Here is the fixed body of an optical encoder at the rear of a motor. It rides on the encoder's turning hub through two bearings, 15 × 24 × 5 mm, and a spring plate keeps it from turning.

Datum: the plate's rear face and the shaft axis; depths count rearward.

- Bearings: outer faces at −2.5 and 9.5 mm, bonded in, in line within 0.02 mm.
- Spring plate: fixed with M3 at (26.5, 15.5) and (−26.5, −15.5). The rest of it must flex freely. Its centre is open to 34 mm.
- Lamp: 4.7 mm can with a 5.5 mm rim, shining rearward at (24, 0). Its leads go back to a board at (32, ±1.8).
- Board: 17.5 mm deep, carried by M3 standoffs 8 mm long, on a 64 mm circle at 55°, 180° and −55°.
- A cap of about 73 mm bore slips over the rim.

Air at 95 °C. 5,000 a year.

I turn this from 6061-T6 bar and mill the rest. Aluminium keeps it to about 80 g, which matters because the small bearings carry it.

Each bearing seat is 24.02 mm, with 0.02 mm of play for the bond. A 2 mm shoulder, open to 22 mm, parts the bearings and gives both a stop. A 30 mm boss carries the front seat through the plate's opening, with 2 mm of room all round.

The disc is 72 mm wide and 8 mm thick, so its rear face lies at 9.5 mm and 8 mm standoffs bring the board to 17.5 mm. Its front is cut back 1.5 mm except at two 7 mm feet, so the spring plate touches nothing else.

The lamp sits in a 4.8 mm hole. Its rim and leads lie in a channel, 6.5 mm wide and 3 mm deep, and the leads pass back through a 6 mm hole. All M3 holes go straight through.

The part in build123d (millimetres):

```python
"""Encoder base. z = 0 is its cut-back front, 1.5 mm behind the spring plate's rear face, and +z points forward: depth = 1.5 - z."""

import math
from build123d import *

LEAD = 0.5
ARM_X = 26.5
ARM_REACH = (15.5, 33)
EYE_D = 7
ENCODER_BEARING, ENCODER_SHOULDER, BOND_PLAY = (15, 24, 5), (22, 2), 0.02  # two 6802
BASE_D, BASE_T, BASE_BOSS_D, BASE_FOOT_H = 72, 8, 30, 1.5
POST_PCD = 64
POST_ANGLE = 55
TRACK_R = 24
LAMP_HOLE = 4.8
LAMP_CHANNEL = (6.5, 3)
LAMP_LEAD_HOLE = 6
LAMP_PADS = (32, 3.6)
BASE_L = 2 * ENCODER_BEARING[2] + ENCODER_SHOULDER[1]


def polar(r, degrees):
    return r * math.cos(math.radians(degrees)), r * math.sin(math.radians(degrees))


def turned_by(point, degrees):
    c, s = polar(1, degrees)
    return (point[0] * c - point[1] * s, point[0] * s + point[1] * c, *point[2:])


def outline(points, plane=Plane.XZ):
    """A closed sketch through points (u, v); a third number rounds that corner."""
    with BuildSketch() as sketch:
        with BuildLine():
            Polyline(*[p[:2] for p in points], close=True)
        make_face()
        for radius in {p[2] for p in points if len(p) > 2}:
            corners = [Vector(p[:2]) for p in points if len(p) > 2 and p[2] == radius]
            fillet([v for v in sketch.vertices() if any((Vector(v) - c).length < 1e-4 for c in corners)], radius)
    face = sketch.sketch.face()
    return plane * (face if face.normal_at().Z > 0 else -face)


FOOT_PLACES, ANCHOR_PLACES = ([turned_by((ARM_X, reach), 90 * pair + a) for a in (0, 180)] for pair, reach in enumerate(ARM_REACH))
POST_PLACES = [polar(POST_PCD / 2, a) for a in (POST_ANGLE, 180, -POST_ANGLE)]


def base_points():
    """The encoder base's turned outside, from its boss to its rear face at z = -BASE_T."""
    boss, end = BASE_BOSS_D / 2, BASE_L - BASE_T
    return [(boss - LEAD, end), (boss, end - LEAD), (boss, BASE_FOOT_H), (BASE_D / 2, BASE_FOOT_H), (BASE_D / 2, -BASE_T)]


def base_seat_points(end, way):
    """A bearing's seat, from the face at z = end to the shoulder; way is the direction inward."""
    r, shoulder = (ENCODER_BEARING[1] + BOND_PLAY) / 2, end + way * ENCODER_BEARING[2]
    return [(r + 0.3, end), (r, end + way * 0.3), (r, shoulder, 0.2), (ENCODER_SHOULDER[0] / 2, shoulder)]


with BuildPart() as base:
    revolve(outline([*base_points(), *base_seat_points(-BASE_T, 1), *base_seat_points(BASE_L - BASE_T, -1)[::-1]]), Axis.Z)
    with BuildSketch():  # two feet stay, for the spring plate
        Circle(BASE_D)
        Circle(BASE_BOSS_D / 2, mode=Mode.SUBTRACT)
        with Locations(*FOOT_PLACES):
            Circle(EYE_D / 2, mode=Mode.SUBTRACT)
    extrude(amount=BASE_FOOT_H, mode=Mode.SUBTRACT)
    with Locations(*POST_PLACES, *FOOT_PLACES):
        Hole(1.5)  # M3
    for x, d in ((TRACK_R, LAMP_HOLE), (LAMP_PADS[0], LAMP_LEAD_HOLE)):
        with Locations((x, 0)):
            Hole(d / 2)
    with BuildSketch():  # the lamp's leads run out in a channel, and through to the board
        with Locations((TRACK_R + BASE_D / 8, 0)):
            SlotCenterToCenter(BASE_D / 4, LAMP_CHANNEL[0])
    extrude(amount=-LAMP_CHANNEL[1], mode=Mode.SUBTRACT)

result = base.part
```
